We need a smooth white cover round the base of a wrist fork, between forearm and hand. It carries no load and turns with the fork.

The datum is the crossing of tilt axis (x) and roll axis (z, toward the fingers); the front is −y. The fork's base is a 51 mm disc from z −23 to −15, cut flat at x ±23 and y ±16. Two cheeks rise from it, 46 mm over their outsides and 20 mm wide. In the front flat is an M2.5 thread at x 16, z −18.

A ball joint stands in front, centred at (−9.5, −27.5, −16.7), on a 6 mm stud that rises 11° and enters the flat. Its eye is 8.2 mm across, and its link goes up and swings 25° each way. The tilting yoke sweeps radius 11.7 about the x axis. The fixed forearm ends at z −26. Indoor use, 20 a year.

Nothing loads this ring, so its surface decides, and it is printed in white resin. It is an oval 63 × 56 mm and 11 mm high, drawn in at both edges. It ends at z −12, just below the yoke's sweep, and its lower edge stays 3 mm above the forearm.

The opening clears the disc's round corners by 0.3 mm. From front to back it touches the front flat and leaves 0.6 mm behind. The single M2.5 screw therefore pulls the ring onto the flat without straining it. The screw's head sits in a 5 mm pocket on 2 mm of resin.

A notch 10 mm wide lets the ball joint work, with 0.9 mm on each side of its eye. The notch deepens toward the top, where the link swings. A 6.5 mm hole passes the stud.

The lower inside edge has a 0.5 mm chamfer, so the ring slips over the disc.

The model, in CadQuery:

```python
"""Collar."""

from math import cos, radians, sin
import cadquery as cq

FORK_BASE_Z, FORK_BASE_R, FORK_BASE_HALF = (-23, -15), 25.5, 16
BALL_AT = (-9.5, -27.5, -16.7)
NOTCH_W = 10
STUD_RISE = 11
STUD_SPOT = 6.5
STUD_SINK = 0.7
COLLAR_RINGS = [(-23, 28.5, 25), (-21.8, 30.3, 26.8), (-19, 31.5, 28), (-16, 31.5, 28), (-13.2, 30.8, 27.2), (-12, 29.5, 25.8)]  # z, half width, half depth
COLLAR_SCREW, COLLAR_HOLE = (16, -18), (1.5, -21)
COLLAR_PLAY = 0.3


def side(x):
    """The sketch plane (y, z) at x; it faces +x."""
    return cq.Workplane("YZ", origin=(x, 0, 0))


def front(y):
    """The sketch plane (x, z) at y; it faces -y."""
    return cq.Workplane("XZ", origin=(0, y, 0))


def aim(at, way):
    """The place of a screw, pin or hole: its origin, and the way that its head looks."""
    return cq.Plane(origin=at, xDir=(1, 0, 0), normal=way)


STUD = aim(BALL_AT, (0, -cos(radians(STUD_RISE)), sin(radians(STUD_RISE))))  # in the wrist
STUD_REACH = round((-BALL_AT[1] - FORK_BASE_HALF) / cos(radians(STUD_RISE)) + STUD_SINK, 1)


def make_collar():
    ball_x, ball_y, ball_z = BALL_AT
    rings = [
        cq.Wire.makeEllipse(wide, deep, cq.Vector(0, 0, z), cq.Vector(0, 0, 1), cq.Vector(1, 0, 0))
        for z, wide, deep in COLLAR_RINGS
    ]
    collar = cq.Workplane(obj=cq.Solid.makeLoft(rings))

    for z, ahead, behind in ((FORK_BASE_Z[0], 0, 2 * COLLAR_PLAY), (FORK_BASE_Z[1], 1.8, 1.8)):  # its screw draws it onto the fork's front flat
        flats = (
            cq.Workplane("XY", origin=(0, 0, z))
            .center(0, (behind - ahead) / 2)
            .rect(60, 2 * FORK_BASE_HALF + ahead + behind)
            .extrude(12)
        )
        bore = (
            cq.Workplane("XY", origin=(0, 0, z))
            .circle(FORK_BASE_R + COLLAR_PLAY)
            .extrude(12)
            .intersect(flats)
        )
        collar = collar.cut(bore)
    rim = collar.faces("<Z").val().innerWires()[0].Edges()
    collar = collar.newObject(rim).chamfer(0.5)

    notch = (  # the notch for the link
        side(ball_x - NOTCH_W / 2)
        .polyline([(-35, -25), (ball_y + 5, -25), (ball_y + 5, ball_z), (ball_y + 9, -11), (-35, -11)])
        .close()
        .extrude(NOTCH_W)
    )
    stud = cq.Workplane(STUD).circle(STUD_SPOT / 2).extrude(STUD_REACH, both=True)
    hole = (
        cq.Workplane("XY", origin=(*COLLAR_HOLE, COLLAR_RINGS[-1][0]))
        .circle(1.5 / 2)
        .extrude(-3)
    )
    screw_seat = front(-FORK_BASE_HALF - 2).center(*COLLAR_SCREW)
    head = screw_seat.circle(5 / 2).extrude(12)
    shank = front(-FORK_BASE_HALF - 2).center(*COLLAR_SCREW).circle(2.8 / 2).extrude(3, both=True)
    return collar.cut(notch).cut(stud).cut(hole).cut(head).cut(shank)


result = make_collar()
```
